- Carries a satellite receiver with a built-in compass above a drone's arm.
- Datum: the arm's axis. The foot stands on a boss 34 mm above it, with an M6 thread about 10 mm deep.
- The receiver has an M6 thread 11 mm deep in its underside and weighs 45 g. Its centre is 8 mm above its underside.
- Two supply leads run in the arm, one 20 mm above the other, with 57 A in hover. Their field disturbs the compass, and should be cut to under a tenth of its value at the boss.
- Shaking up to 2.5 g, wind and rain.
- The order is for 150 a year.

The field of a pair of leads falls with the square of the distance. At the boss, 34 mm up, it is near 200 µT. A mast 91 mm long lifts the receiver's underside to 125 mm, where about 14 µT is left, a fourteenth. That still matters beside the earth's field, so the compass must be calibrated under power.

The mast must not be magnetic, which rules out plain steel. 6061-T6 bar of 9.53 mm turns to shape with little waste.

Each end has an M6 stud, 9 mm long, short enough not to bottom in either thread. A 2 mm relief of 4.6 mm diameter behind each thread lets the mast's shoulders seat flat.

Nothing on the mast sets the compass's heading. Screwed home, the receiver stops at a chance angle, up to 180 degrees off the drone's nose. So threadlocker on the lower stud and two-part epoxy on the upper one hold it there, as threadlocker can crack the receiver's ABS thread. The threadlocker goes on with its activator, since it cures poorly between anodised aluminium threads. Once both have set, the angle from the drone's nose to the receiver's forward mark is measured and entered in the flight controller, before the first flight. A new receiver comes with a new mast, and its angle is measured and entered afresh.

The lower relief is the weakest place. At 2.5 g the receiver bends it with 1.1 N x 99 mm, which is 11 MPa. A hard knock would break it there.

CAD program (CadQuery, mm):

```python
"""Receiver mast. An M6 stud with a thread relief at each end. z = 0 is the lower shoulder, 34 mm above the arm's axis."""

import cadquery as cq

INCH = 25.4
STUD_L = 9
MAST_D = 0.375 * INCH
MAST_L = 91
STUD_CORE_R, STUD_RELIEF = 2.3, 2

# Threadlocker with activator on the lower stud and epoxy on the upper one hold the compass's angle, which is measured once they have set
foot = [(0, -STUD_L), (STUD_CORE_R, -STUD_L), (3, 3 - STUD_CORE_R - STUD_L), (3, -STUD_RELIEF), (STUD_CORE_R, -STUD_RELIEF), (STUD_CORE_R, 0), (MAST_D / 2, 0)]

result = (
    cq.Workplane("XZ")
    .polyline(foot + [(r, MAST_L - z) for r, z in foot[::-1]])
    .close()
    .revolve(360, (0, 0, 0), (0, 1, 0))
)
```
